Where a tube leaves a horn's rotary valve straight along a radius, a short connection has to bridge from the casing to the next tube. Taking the valve's axis as datum, the casing's outside is at 13 mm radius. Its bore is finished to 11.2 to 11.4 mm radius once the connection is in, and a rotor turns inside. The hole through the wall is 13.1 mm. The next tube, 13 mm outside and 12 mm inside, begins 19.5 mm from the axis, and a ring with a 13.1 mm bore covers 6 mm on each side of that joint. Breath at 0.2 bar passes through. Each horn has three, so 3,000 a year.

The hole, the ring and the next tube all suit 13 mm tube with a 12 mm bore, so this is a short length of drawn C260 brass, sawn off and silver brazed into the wall. Drawn stock already has the right wall and needs no boring.

The outer end is square, 19.5 mm from the valve's axis. The ring takes 6 mm of it and stops 0.5 mm short of the casing.

The inner end is coped to an 11.5 mm radius about the valve's axis. The stub is therefore 8 mm long at the middle of the saddle and 10 mm at its sides. The cope sits 0.1 to 0.3 mm behind the finished bore, so the stub fills the wall but can't touch the rotor.

The model, in CadQuery:

```python
"""Port stub. Its outer end is at z = 0, and the valve's axis runs along y at z = 19.5."""

import cadquery as cq

BORE, WALL = 12, 0.5
TUBE = BORE + 2 * WALL
LAP, BRAZE_LAP = 6, 3  # of a soft soldered and of a silver brazed joint
PITCH = 33
PORT = PITCH / 2  # half the distance between neighbouring valves' axes
LONG_PORT = PORT - BRAZE_LAP + LAP  # from the valve's axis to the stub's outer end, with room for a soldered lap
CASING = 26
ROTOR = 23

rotor = (
    cq.Workplane("XZ", origin=(0, 0, LONG_PORT))
    .circle(ROTOR / 2)
    .extrude(CASING / 2, both=True)
)

result = (
    cq.Workplane("XY")
    .circle(TUBE / 2)
    .circle(BORE / 2)
    .extrude(LONG_PORT - BORE / 2)
    .cut(rotor)
)
```
